Three of these claws, 120° apart, seize lost objects in a 150 mm drain. The datum is the pin at the lever's inner end, claws open; x runs outward, y forward. The head's axis is at x = −8.

- Lever: a 3.2 mm tang with M3 screw holes at (33, 13.5) and 10 mm further out along a line that falls by 9°. The tang's end lies 3.5 mm ahead of that line and is flat to 14.3 mm outward of the inner hole. Its root lies 3.5 mm behind the line, where the lever steps out to 5.6 mm thick. Its root radius is 1 mm.
- Motion: the pin moves back 22 mm while the lever turns inward by 44.4°. The claws then meet on the axis.
- Open, three claws admit a 115 mm object and stay within the pipe.
- Shut, they hold a 10 mm rod lying along the axis.
- Loads: 461 N outward at the tip from gripping; 222 N forward when hooked behind an edge.
- Replaceable with hand tools. Sand and sewage. 600 a year.

The tip must be slim enough to pass between a large object and the pipe, so stress settles the material. The weakest section, at the first tooth gullet, is 7 × 5 mm. There 461 N × 22 mm gives about 350 MPa before notch effects. I mill the claw from 420 stainless and harden it.

Open, the tips clear 130 mm inside and span 148 mm. The body is 7 mm thick and flares to 14 mm at the tip for a wider hold. A 120° vee along the tip centres a rod down to 8 mm. The tip's sides are bevelled to a 120° wedge, so that three fit together. Five 4 mm gullets leave teeth on the hollow inner face, and a notch across the tip catches edges.

The foot is a 3.3 mm fork over the tang. Its floor rests on the tang's end, so floor and inner screw carry the grip's moment: 21 N m over 14.3 mm is about 1.5 kN, in double shear. A lead-in at the fork's mouth clears the tang's root radius.

The model, in build123d:

```python
"""Claw."""

from math import atan, cos, degrees, radians, sin, tan
from build123d import *

ROD_PIN_R = 8
GUIDE_PIN_R = 30.5
STROKE = 22
PIN_SPAN = GUIDE_PIN_R - ROD_PIN_R
SWING = degrees(atan(STROKE / PIN_SPAN))
TANG_HALF = 3.5
EYE_R = 4.5
SEAT_AT, SEAT_ANGLE = (33, 13.5), -9  # the inner claw screw, and the line to the outer one
CLAW_SCREW_PITCH = 10
CLAW_SCREW_HOLE = 3.2
BACK_FOOT, BACK_ANGLE = 38, 60.5  # the straight back that lever and claw share
CLAW_T, TIP_W, FLARE_AT, FLARE_R = 7, 14, 45, 3
ROOT_R, FORK_W = 3.2, 3.3
FORK_TOP, FORK_LEAD = TANG_HALF, 0.6  # the fork's floor bears on the end of the tang, and its lead-in clears the tang's root
HOLLOW = [(34, 19), (44.5, 25.5)]
TEETH_CENTRE, TEETH_R, TEETH_FROM, TEETH_TO = (7.2, 54), 50, -19, 3
GULLETS, GULLET_D, GULLET_FIRST, GULLET_STEP = 5, 4, -16, 5.2
HOOK = [(57.2, 60.5), (62, 61), (58, 66.5), (59, 67.5), (66.5, 63.5)]  # open, the tips clear 130 inside and stay within DN150
NOTCH_R, NOSE_R, BACK_R, BACK_BEND_Y = 1.6, 10, 50, 41
VEE_AT, VEE_ANGLE, VEE_OPEN = (59, 60.5), 78, 120  # the groove along the tip; the three shut on a rod of 8
NEST_GAP = 0.03  # the corners of each tip are bevelled where they meet the other two


def seat(x, y):
    """A point of lever or claw, measured along and across the line of the claw screws."""
    at = Vector(*SEAT_AT) + Vector(x, y).rotate(Axis.Z, SEAT_ANGLE)
    return at.X, at.Y


def back(y):
    """The point of the straight back at y."""
    return BACK_FOOT + (y + EYE_R) / tan(radians(BACK_ANGLE)), y


def back_at_seat(across):
    """The point of the straight back that lies this far ahead of the claw screws."""
    (x, y), slope = seat(0, across), tan(radians(SEAT_ANGLE))
    run = (back(y)[0] - x) / (1 - slope / tan(radians(BACK_ANGLE)))
    return x + run, y + run * slope


def polar(centre, radius, angle):
    return centre[0] + radius * cos(radians(angle)), centre[1] + radius * sin(radians(angle))


def nearest(builder, at):
    return builder.vertices().sort_by_distance(at)[0]


SEAT = Location((*SEAT_AT, 0), (0, 0, SEAT_ANGLE))
CLAW_SCREWS = [seat(0, 0), seat(CLAW_SCREW_PITCH, 0)]
GULLET_CENTRES = [polar(TEETH_CENTRE, TEETH_R - 0.3, GULLET_FIRST + k * GULLET_STEP) for k in range(GULLETS)]
SHUT_AXIS = Rot(0, 0, -SWING) * Pos(NEST_GAP - ROD_PIN_R, 0)  # its y is the head's axis, seen from a shut claw


def claw_outline():
    first, middle, last = (polar(TEETH_CENTRE, TEETH_R, angle) for angle in (TEETH_FROM, 0, TEETH_TO))
    root, bend = seat(-5.3, -ROOT_R), back(BACK_BEND_Y)
    with BuildSketch() as outline:
        with BuildLine():
            Polyline(last, *HOOK, bend, back_at_seat(-ROOT_R), root, HOLLOW[0])
            ThreePointArc(*HOLLOW, first)
            ThreePointArc(first, middle, last)
        make_face()
        for corner, radius in ((root, ROOT_R), (HOOK[1], NOTCH_R), (HOOK[-1], NOSE_R), (bend, BACK_R)):
            fillet(nearest(outline, corner), radius)
    return outline.sketch


vee_depth = TIP_W / tan(radians(VEE_OPEN / 2))
cheek = [(FORK_TOP, FORK_W / 2), (FORK_LEAD - ROOT_R, FORK_W / 2), (-ROOT_R - 1, FORK_W / 2 + FORK_LEAD + 1)]
with BuildPart() as claw:
    extrude(claw_outline(), TIP_W / 2, dir=(0, 0, 1), both=True)
    with BuildSketch(Plane(SEAT * Plane.YZ.location)):
        with Locations(*[(FLARE_AT - 40, side * (CLAW_T / 2 + 5)) for side in (1, -1)]):
            RectangleRounded(80, 10, FLARE_R)
    extrude(amount=40, both=True, mode=Mode.SUBTRACT)
    with BuildSketch(Plane(Location((*VEE_AT, 0), (0, 0, VEE_ANGLE)) * Plane.YZ.location)):
        Polygon((0, 0), (vee_depth, -TIP_W), (vee_depth, TIP_W), align=None)
    extrude(amount=16, both=True, mode=Mode.SUBTRACT)
    with BuildSketch(Plane(SHUT_AXIS * Plane.XZ.location)):
        Polygon((0, 0), polar((0, 0), 120, -60), polar((0, 0), 120, 60), align=None)
    extrude(amount=120, both=True, mode=Mode.INTERSECT)
    with BuildSketch(Plane(SEAT * Plane.YZ.location)):
        Polygon(*cheek, *[(y, -z) for y, z in reversed(cheek)], align=None)
    extrude(amount=20, both=True, mode=Mode.SUBTRACT)
    with Locations(*GULLET_CENTRES):
        Hole(GULLET_D / 2)
    with Locations(*CLAW_SCREWS):
        Hole(CLAW_SCREW_HOLE / 2)

result = claw.part
```
